- Holds a robot's hollow, fixed arm to the side of its frame. One is needed on each side.
- Datum: the outer face of the frame's side straps, the robot's cross plane through its axis, and the arm's mounting height.
- Straps: M4 threads 35 mm above and below the datum, 12 and 42 mm behind the cross plane.
- Arm: a flat seat 7 mm ahead of the cross plane, facing back, with M6 threads 75 mm out (22 mm above and below) and 92 mm out (level).
- The torso's wall leaves 104 mm outward.
- The arm's height needs about 1 mm of adjustment.
- Load: 40 N in any direction at the elbow, 178 mm out and 194 mm below the datum.
- 240 a year.

Two faces at a right angle, one on the frame and one for the arm, make this a bent angle. Its holes are symmetrical about the middle, so one part serves both sides when turned over.

Stiffness sets the thickness. A 40 N push backward at the elbow puts 7.1 N m into the bend, only 30 MPa on 90 x 4 mm. The elbow still moves about 2 mm by bending and as much again by twist. Sheet of 2 mm would give eight times that, and the arm would flap.

The leg reaches 101 mm out, which leaves 9 mm beyond the outermost screw and 3 mm to the torso's wall. Its front face is the arm's seat. The foot turns backward, out of the arm's way. Its four slots are 3 mm longer than wide, so each arm can be set 1.5 mm up or down.

The model, in build123d:

```python
"""Arm bracket. An angle that stands out from the side straps; its x is upright, and slots set the arm's height."""

from build123d import *

ROOT_Y = -7
ROOT_Z = 1178
ARM_SCREWS = [(169, ROOT_Z - 22), (169, ROOT_Z + 22), (186, ROOT_Z)]
M4 = 4.5
M6 = 6.6
TUBE = 20
POST_X = 80
POST_Y = 60
SIDE_STRAP, SIDE_PITCH, SIDE_SCREWS = (2 * POST_Y + TUBE, 16, 4), 70, (12, 42)
SIDE_FACE = POST_X + TUBE / 2 + SIDE_STRAP[2]
SHEET, BEND_R = 2, 2
ARM_BRACKET_W, ARM_BRACKET_T = 90, 4
ARM_BRACKET = [(52, ARM_BRACKET_T / 2), (ROOT_Y + ARM_BRACKET_T / 2, ARM_BRACKET_T / 2), (ROOT_Y + ARM_BRACKET_T / 2, 101)]


def legs(line):
    return [(Vector(b) - Vector(a)).normalized() for a, b in zip(line, line[1:])]


def beside(line, left):
    """The corners of a line that runs beside this one."""
    lefts = [Vector(-w.Y, w.X) for w in legs(line)]
    return [Vector(corner) + (a + b) * left / (1 + a.dot(b)) for corner, a, b in zip(line, lefts[:1] + lefts, lefts + lefts[-1:])]


def bent_section(line, thickness=SHEET, radius=BEND_R):
    """The section of a bent strip, from the corners of its middle line."""
    turns = [a.cross(b).Z for a, b in zip(legs(line), legs(line)[1:])]
    with BuildSketch() as section:
        with BuildLine():
            sides = [FilletPolyline(*beside(line, side * thickness / 2), radius=[radius + thickness * (side * turn < 0) for turn in turns]) for side in (1, -1)]
            Line(sides[0] @ 0, sides[1] @ 0)
            Line(sides[0] @ 1, sides[1] @ 1)
        make_face()
    return section.sketch


def bent(line, width, thickness=SHEET, radius=BEND_R):
    """A bent strip across x."""
    return Solid.extrude(Plane.YZ.offset(-width / 2) * bent_section(line, thickness, radius).face(), (width, 0, 0))


ARM_BRACKET_FEET = [(way * SIDE_PITCH / 2, y) for way in (1, -1) for y in SIDE_SCREWS]

with BuildPart() as bracket:
    add(bent(ARM_BRACKET, ARM_BRACKET_W, ARM_BRACKET_T, ARM_BRACKET_T))
    with BuildSketch():
        with Locations(*ARM_BRACKET_FEET):
            SlotOverall(M4 + 3, M4)
    extrude(amount=ARM_BRACKET_T, mode=Mode.SUBTRACT)
    with Locations(*[Location((z - ROOT_Z, ROOT_Y, x - SIDE_FACE), (90, 0, 0)) for x, z in ARM_SCREWS]):
        Hole(M6 / 2, 2 * ARM_BRACKET_T)

result = bracket.part
```
